Bolting the left track frame to the hull of a 1,000 kg robot takes a mounting, 200 a year, welded to two 60 mm square steel tubes at (-185, -150) and (235, -79) mm, measured rearward and up from the sprocket's axis. The hull's flat face has M12 screws on an 84 mm square round each tube, and two 10 mm dowels that stand out 11 mm at (-229.4, -157.5) and (279.4, -71.5). The frame goes on sideways past the fitted sprocket, 303 mm across, must return to the same place after each removal, and at 3 g loads the joint with 14.7 kN, 191 mm out from the hull's face and 170 mm behind the sprocket's axis.

One plate under both tubes lets me face the whole joint flat after welding, which two separate feet would not. It is laser-cut from S355 and ends up 11 mm thick.

The rear tube lies nearer the load and takes 355/420 of it, so its foot sees 12.4 kN x 191 mm = 2.4 kN m. The ground pushes the track up, so the foot leans on its upper edge and pulls on the two lower screws. Over the 111 mm between them that is 10.7 kN a screw. Each screw stands diagonally off a corner of the tube, 19.5 mm from its rounded edge, so a 50 mm wide strip sees about 207 MPa, against a yield of 355 MPa.

An arc of 157 mm radius round the sprocket's axis is cut from the upper edge, so the plate passes the sprocket with over 5 mm to spare. A strip 28 mm wide still joins the two ends.

The front dowel gets a round 10.2 mm hole. The rear one gets a slot with 4 mm of extra length along the line between them, so it fixes the angle without fighting over the distance.

The model, in CadQuery:

```python
"""Left frame flange. The origin lies on the hull's face, midway between the two tubes; x runs rearward along the line through them, which rises 9.6 degrees, and z outward.
SPROCKET and FRAME_TUBES are given rearward and up from the robot's own origin, on the ground under the middle of its deck."""

import math
import cadquery as cq

SEAT, SEAT_PITCH = 120, 84  # a track frame bears on two such squares, with four screws in each
DOWEL_OUT = 45
DOWEL_HOLE = 10.2
DOWEL_SLOT = 4
SPROCKET = (-185, 375)
FRAME_FLANGE_T = 11
FRAME_TUBES = ((-370, 225), (50, 296))
FLANGE_W, FLANGE_BITE = 136, 157  # across the line of the two tubes; the radius that lets it pass the sprocket as the frame goes on
SIDES = (-1, 1)
CLEAR = {3: 3.4, 4: 4.5, 5: 5.5, 6: 6.6, 8: 9, 10: 11, 12: 13.5, 16: 17.5}  # clearance holes


def grid(dx, dy, at=(0, 0)):
    return [(at[0] + i * dx / 2, at[1] + j * dy / 2) for i in SIDES for j in SIDES]


FRAME_BOLTS = [p for at in FRAME_TUBES for p in grid(SEAT_PITCH, SEAT_PITCH, at)]  # y, z
SEAT_MIDDLE, SEAT_SPAN = [sum(v) / 2 for v in zip(*FRAME_TUBES)], math.dist(*FRAME_TUBES)
SEAT_ANGLE = math.degrees(math.asin((FRAME_TUBES[1][1] - FRAME_TUBES[0][1]) / SEAT_SPAN))
SEAT_LINE = cq.Location((*SEAT_MIDDLE, 0), (0, 0, 1), SEAT_ANGLE)
DOWEL_PITCH = round(SEAT_SPAN + 2 * DOWEL_OUT)


def along(points):
    return [(SEAT_LINE.inverse * cq.Location((*p, 0))).toTuple()[0][:2] for p in points]


(y, z), half = FRAME_TUBES[0], SEAT / 2
right, top = FRAME_TUBES[1][0] + half, z - half + 2 * SEAT

# its ends stand upright, and its foot lies level
upright = (
    cq.Workplane("XY")
    .polyline(along([(y - half, z - half), (right, z - half), (right, top), (y - half, top)]))
    .close()
    .extrude(FRAME_FLANGE_T)
)
bite = cq.Workplane("XY").pushPoints(along([SPROCKET])).circle(FLANGE_BITE).extrude(FRAME_FLANGE_T)

flange = (
    cq.Workplane("XY")
    .rect(2 * SEAT_SPAN, FLANGE_W)
    .extrude(FRAME_FLANGE_T)
    .intersect(upright)
    .cut(bite)
    .edges("|Z")
    .fillet(12)
    .faces(">Z")
    .workplane(origin=(0, 0, 0))
    .pushPoints(along(FRAME_BOLTS))
    .hole(CLEAR[12])
    .pushPoints([(-DOWEL_PITCH / 2, 0)])
    .hole(DOWEL_HOLE)
    .pushPoints([(DOWEL_PITCH / 2, 0)])
    .slot2D(DOWEL_SLOT + DOWEL_HOLE, DOWEL_HOLE)
    .cutThruAll()
)

result = flange
```
